Small ball checks inside a hydraulic valve each need a stop that keeps the ball in its pocket and lets oil out past it.

- Pocket: reamed bore 2.200 to 2.242 in hardened steel, ending in a 118 degree conical step that is 2.1 across at 2.15 below the mouth. The pocket continues at 2.0.
- Ball: 1.5 across. Its top lies 2.55 below the mouth when seated, and it must lift 0.4.
- Nothing may stand out of the mouth.
- Oil must pass more freely than through the 0.75 mm pilot hole upstream.
- The ball can push outward with up to 37 N. The stop must hold without thread or adhesive, in oil from -30 to 100 °C.
- It must go in either way round.
- 40,000 a year.

At 40,000 a year a piece this small should come off a header, so it is upset from C10C wire. It is then ground round by centreless grinding, and its two flats are ground between discs.

The diameter is 2.26 mm, which is tight even in the largest bore. In the smallest bore the soft plug yields rather than the hardened pocket. I expect it to hold over 200 N against the ball's 37 N, to be confirmed by a push-out test.

It is 2 mm long and rests on the step, so it ends 0.15 mm below the mouth and sets the ball's 0.4 mm lift without measuring. Both ends taper to 2.1 mm over 0.2 mm, which starts it in the bore and makes it reversible.

The flats are 1.3 mm apart. They leave two segments, 0.7 mm² in all where the pocket narrows to 2.0 mm just below, against 0.44 mm² in the pilot hole.

The part in CadQuery (millimetres):

```python
"""Check plug."""

import cadquery as cq

PLUG_BORE = 2.2
PLUG_D, PLUG_L, PLUG_AF, PLUG_END_D, PLUG_LEAD = PLUG_BORE + 0.06, 2, 1.3, 2.1, 0.2

plug = (
    cq.Workplane("XZ")
    .polyline([
        (0, 0),
        (PLUG_END_D / 2, 0),
        (PLUG_D / 2, PLUG_LEAD),
        (PLUG_D / 2, PLUG_L - PLUG_LEAD),
        (PLUG_END_D / 2, PLUG_L),
        (0, PLUG_L),
    ])
    .close()
    .revolve(360, (0, 0, 0), (0, 1, 0))
)
flats = cq.Workplane("XY").box(PLUG_AF, 2 * PLUG_D, PLUG_L, centered=(True, True, False))
plug = plug.intersect(flats)  # oil passes along the flats

result = plug
```
